- Swinging arm for one right-hand wheel of a snake robot.
- Datum: the pivot axis at the robot's centre plane; x rearward, y right, z up.
- Pivot: a 4.72 mm bush from the servo's face at y = 17. At y = 25.2 it widens at 45° to 6 mm; a 4.5 mm screw head ends at y = 29.
- Axle at x = −31: an M3 screw, its nut, and a spacer with a 4.84 mm spigot 2.5 mm long. The spacer's shoulder sits at y = 29.
- Spring: 3.1 mm across, lower end at x = −14.5, y = 24.2, z = 1.5. It tilts by 19° relative to the arm over the travel.
- Pawl: 1.5 mm sheet, one 2.2 mm tapping screw at x = −7.5, rising 5° forward to a tip at x = −28.3, y = 31.3, z = 5.8. Thrust 76 N rearward. The blade runs outboard of the arm; its tail, behind the screw, bears on the arm's outer face, so that the thrust can't swivel it.
- Stops: one meets its bottom between x = −19 and −8.5; the other meets its top, once lifted, between x = −21.5 and −17.3 along the arm.
- Room: y above 17 at the pivot, above 20.6 ahead of x = −8.5, and above 23.1 ahead of x = −20.5; below 29.6 at the axle.
- 19 N sideways at the tyre, 24 mm below the axle. 20 a year.

Side force is what threatens this arm: 19 N at the floor bends it over 31 mm and twists it over 24 mm. The bar is 7.5 mm high and 5 mm wide, which leaves 0.9 mm to the joint inboard. Behind x = −19 there is more room, so a rib widens it inward to 7.8 mm, which also gives the spring's pocket a wall. A long pivot boss reaches to 0.2 mm from the servo.

The spring's pocket is flared and cut for both ends of the swing, so the spring stands square at either stop. The pawl lies on a sloped pad, with a 1.5 mm shoulder behind it that takes the thrust instead of the screw.

The nut presses into a hex pocket inboard and the spigot into the bore outboard, so neither needs holding when the wheel goes on.

PETG, filament-printed solid on its outer face, lays the beads along the bar. Pivot and spigot bores are reamed.

The model, in CadQuery:

```python
"""Right arm. Swings on the pivot bush; carries the spring, the pawl and, at its front end, the wheel's axle."""

from math import asin, atan2, cos, degrees, radians, sin, tan
import cadquery as cq

SERVO_T = 34
SERVO_FACE = SERVO_T / 2
CORNER_BORE = 4.8
LEAD_IN = 0.5
ARM_L, ARM_TOP, ARM_UNDER, ARM_INNER, ARM_OUTER, ARM_REST, WHEEL_TRAVEL = 31, 3, -4.5, 24, 29, 2, 10
ARM_BUMP = degrees(asin(sin(radians(ARM_REST)) + WHEEL_TRAVEL / ARM_L))
ARM_SWING = ARM_BUMP - ARM_REST
RIB_L, RIB_INNER = 19, 21.2  # with its rib an arm bears 48 N sideways at the tyre; the whole robot slides at 19 N
BOSS_D, AXLE_BOSS_D, END_PLAY = 9.5, 10, 0.2
PIVOT_D = CORNER_BORE
PIVOT_SINK_D = 6.5
PIVOT_SHOULDER = 25
SPRING_X, SPRING_Y, SPRING_SEAT = -14.5, 24.2, 1.5
POCKET_D, POCKET_MOUTH_D, POCKET_L = 3.4, 4.4, 4
SPRING_LEAN = degrees(atan2(SPRING_SEAT, -SPRING_X)) + (ARM_REST + ARM_BUMP) / 2
NUT_AF, NUT_T, NUT_GRIP = 5.5, 2.4, 0.08  # ISO 4032 M3, pressed into its pocket
TOOTH_ROOT = 6.6
SPIGOT_D = 4.8
SPIGOT_LEAD = 0.3
PAWL_T = 1.5
PAWL_SLOPE = 5
PAWL_BITE = 20
PAWL_GAP, PAWL_PRELOAD = 0.4, 0.25
PAWL_SCREW_X = -7.5
PAWL_ROOT_L = 6
PAWL_PILOT = 1.8
PAWL_STOP_H = PAWL_T
PAWL_STOP_L = BOSS_D / 2  # the shoulder, and the pawl's tail beside it, which passes above the pivot's counterbore
PAWL_REST = TOOTH_ROOT * cos(radians(PAWL_BITE)) - PAWL_GAP * tan(radians(PAWL_BITE))  # the tooth's back under the tip
PAWL_TIP = (TOOTH_ROOT * sin(radians(PAWL_BITE)) + PAWL_GAP - ARM_L, PAWL_REST - PAWL_PRELOAD)
PAWL_L = (PAWL_SCREW_X - PAWL_TIP[0]) / cos(radians(PAWL_SLOPE))
ARM_MIDDLE = (ARM_INNER + ARM_OUTER) / 2
PAWL_SEAT = cq.Location(
    (PAWL_SCREW_X, ARM_MIDDLE, PAWL_TIP[1] - PAWL_L * sin(radians(PAWL_SLOPE))), (0, 1, 0), PAWL_SLOPE
)


def across(y):
    """The plane at y, drawn in x and z; a positive extrusion runs toward -y."""
    return cq.Workplane("XZ", origin=(0, y, 0))


def spring_axis(lift=0):
    """The spring's lower end and its line, in the frame of an arm that is lifted so far from its rest."""
    return cq.Location((SPRING_X, SPRING_Y, SPRING_SEAT), (0, 1, 0), SPRING_LEAN - ARM_REST - lift)


arm = (
    across(ARM_OUTER)
    .moveTo(-ARM_L, ARM_UNDER)
    .rect(ARM_L, ARM_TOP - ARM_UNDER, centered=False)
    .extrude(ARM_OUTER - ARM_INNER)
    .moveTo(-ARM_L, 0)
    .circle(AXLE_BOSS_D / 2)
    .extrude(ARM_OUTER - ARM_INNER)
    .moveTo(0, 0)
    .circle(BOSS_D / 2)
    .extrude(ARM_OUTER - SERVO_FACE - END_PLAY)
)

# the rib, which ends behind the joint inboard
rib = (
    across(ARM_INNER)
    .moveTo(-RIB_L, ARM_UNDER)
    .rect(RIB_L, ARM_TOP - ARM_UNDER, centered=False)
    .extrude(ARM_INNER - RIB_INNER)
)
arm = arm.union(rib)

# the pawl's pad, and the shoulder that takes its thrust
seat = cq.Workplane(cq.Plane(PAWL_SEAT))
pad = seat.workplane(offset=-2).box(PAWL_ROOT_L, ARM_OUTER - ARM_INNER, 2, centered=(True, True, False))
shoulder = (
    seat.workplane(offset=PAWL_STOP_H - 3)
    .center(PAWL_ROOT_L / 2, 0)
    .box(PAWL_STOP_L, ARM_OUTER - ARM_INNER, 3, centered=(False, True, False))
)
arm = arm.union(pad).union(shoulder)
arm = arm.copyWorkplane(seat).pushPoints([(0, 0)]).hole(PAWL_PILOT, BOSS_D)

# a flared pocket with a ridged floor: the spring stands square at either stop
pocket = cq.Solid.makeCone(POCKET_D / 2, POCKET_MOUTH_D / 2, POCKET_L)
for axis in (spring_axis(), spring_axis(ARM_SWING)):
    arm = arm.cut(cq.Workplane(obj=pocket.moved(axis)))

cone = (PIVOT_SINK_D - PIVOT_D) / 2
arm = (
    arm.copyWorkplane(cq.Workplane("ZX", origin=(0, ARM_OUTER, 0)))
    .pushPoints([(0, 0)])
    .hole(PIVOT_SINK_D, ARM_OUTER - PIVOT_SHOULDER - cone)
    .pushPoints([(0, -ARM_L)])
    .cskHole(SPIGOT_D, SPIGOT_D + 2 * SPIGOT_LEAD, 90, ARM_OUTER - ARM_INNER)
    .copyWorkplane(cq.Workplane("ZX", origin=(0, PIVOT_SHOULDER + cone, 0)))
    .pushPoints([(0, 0)])
    .cskHole(PIVOT_D, PIVOT_SINK_D, 90, ARM_OUTER)
)

nut = (
    across(ARM_INNER + NUT_T)
    .moveTo(-ARM_L, 0)
    .polygon(6, NUT_AF - NUT_GRIP, circumscribed=True)
    .extrude(NUT_T)
    .rotate((-ARM_L, 0, 0), (-ARM_L, 1, 0), 30)
)
arm = (
    arm.cut(nut)
    .copyWorkplane(across(ARM_INNER))
    .pushPoints([(-ARM_L, 0)])
    .cskHole(SPIGOT_D, NUT_AF + 2 * LEAD_IN, 90, NUT_T)  # the nut's lead-in
)

result = arm
```
